- Lower end of a torch lifter: it holds two guide rods, lets a round ram through and stops the slider at the bottom of its stroke.
- Quantity: 300 a year.
- Datum: the ram's axis on this part's upper face.
- Lifter body above: 82 x 62 mm, M4 threads at (±35.5, ±25.5), 3 mm dowels at (±25, -28) standing 3 mm proud.
- Rods: 12 mm, at (±26.5, 0), entering 5 mm. They run in an aluminium slider with 0.03 mm of play.
- Ram: 29.9 mm in diameter, guided by the slider alone.
- A sheet tongue, 3.8 x 2 mm, comes down 4 mm at (0, 24) and must be held in place.
- Loads: 180 N from the slider; 650 N sideways on each rod if the torch hits something.
- It hangs above the cut, in spatter, at -10 to 50 °C.

The slider decides the metal. It is aluminium, so its bores move apart with heat. A steel cap would lag by 53 x 30 x 0.0000116 = 0.018 mm over 30 degrees, more than half of the rods' 0.03 mm of play. With 6061-T6 the rods stay parallel.

The plate is 8 mm thick, so 5 mm rod seats leave a 3 mm floor. In a crash they see 650 / (12 x 5) = 11 MPa. The ram passes through a 30.5 mm hole with 0.3 mm all round. It must not touch, or it would fight the slider's bushes; 5.2 mm of metal remains between this hole and each rod seat.

A 4.5 mm blind hole takes the tongue; a round hole is the quickest to mill and close enough. One dowel gets a 3.02 mm hole and the other a 3.03 mm slot along their common line, so their spacing may vary without jamming. Rod seats, dowel hole and slot are all cut from the top in one clamping. Finish: black anodised, fits masked.

The model, in build123d:

```python
"""Bottom cap. Of the slider's metal, so that the rods stay parallel from -10 to 50 C; the quill passes it free.
The origin is on the ram's axis in the lower face, so the brief's datum lies at z = 8."""

from build123d import *

CLEAR = {3: 3.4, 4: 4.5, 5: 5.5, 6: 6.6, 8: 9}
LEAD_IN = 0.5
DOWEL_PLAY, DOWEL_SLOT_PLAY, DOWEL_SLOT_RUN = 0.02, 0.03, 2  # a pair of ISO 2338 m6 dowels slips into one reamed hole and one slot
LIFTER_W = 82
LIFTER_D = 62
LIFTER_R = 4
CAP_T = 8
LIFTER_PORTS = [(x, y) for x in (-35.5, 35.5) for y in (-25.5, 25.5)]
CAP_DOWELS, CAP_DOWEL, DOWEL_OUT = [(-25, -28), (25, -28)], (3, 10), 3  # they locate both caps on the body
REAMER_ROOM = 1.5
CAP_SLOT_DEEP = DOWEL_OUT + 1
ROD_D, ROD_X, ROD_SEAT, ROD_PLAY = 12, 26.5, 5, 0.02
RODS = [(-ROD_X, 0), (ROD_X, 0)]
BLOCK_BACK = 23
QUILL_WAY = 30.5
STRIP_T = 2
TONGUE_AT = (0, BLOCK_BACK + STRIP_T / 2)
TONGUE_HOLE = (4.5, 4.5)


def anticlockwise(points):
    area = sum(a[0] * b[1] - b[0] * a[1] for a, b in zip(points, [*points[1:], points[0]]))
    return list(points) if area > 0 else list(points)[::-1]


def turned(*profile):
    """A piece revolved about z from its half section of (radius, z) corners."""
    with BuildPart() as piece:
        with BuildSketch(Plane.XZ):
            Polygon(*anticlockwise(profile), align=None)
        revolve(axis=Axis.Z)
    return piece.part


def dowel_slot(at, d):
    """The seat of a pair's second dowel: close across the line of the two, and free along it."""
    with BuildSketch() as slot:
        with Locations(at):
            SlotCenterToCenter(DOWEL_SLOT_RUN, d + DOWEL_SLOT_PLAY)
    return slot.sketch


def rod_seat():
    r = (ROD_D + ROD_PLAY) / 2
    return turned((0, -ROD_SEAT), (r, -ROD_SEAT), (r, -LEAD_IN), (r + LEAD_IN, 0), (0, 0))


with BuildPart() as cap:
    with BuildSketch():
        RectangleRounded(LIFTER_W, LIFTER_D, LIFTER_R)
    extrude(amount=CAP_T)
    with Locations((0, 0, CAP_T)):
        CounterSinkHole(QUILL_WAY / 2, QUILL_WAY / 2 + LEAD_IN, counter_sink_angle=90)
        with Locations(*RODS):
            add(rod_seat(), mode=Mode.SUBTRACT)
        with Locations(CAP_DOWELS[0]):
            Hole((CAP_DOWEL[0] + DOWEL_PLAY) / 2, DOWEL_OUT + REAMER_ROOM)
        with Locations(TONGUE_AT):
            Hole(TONGUE_HOLE[0] / 2, TONGUE_HOLE[1])
    extrude(Plane.XY.offset(CAP_T) * dowel_slot(CAP_DOWELS[1], CAP_DOWEL[0]), amount=-CAP_SLOT_DEEP, mode=Mode.SUBTRACT)
    with Locations(*LIFTER_PORTS):
        Hole(CLEAR[4] / 2)

result = cap.part
```
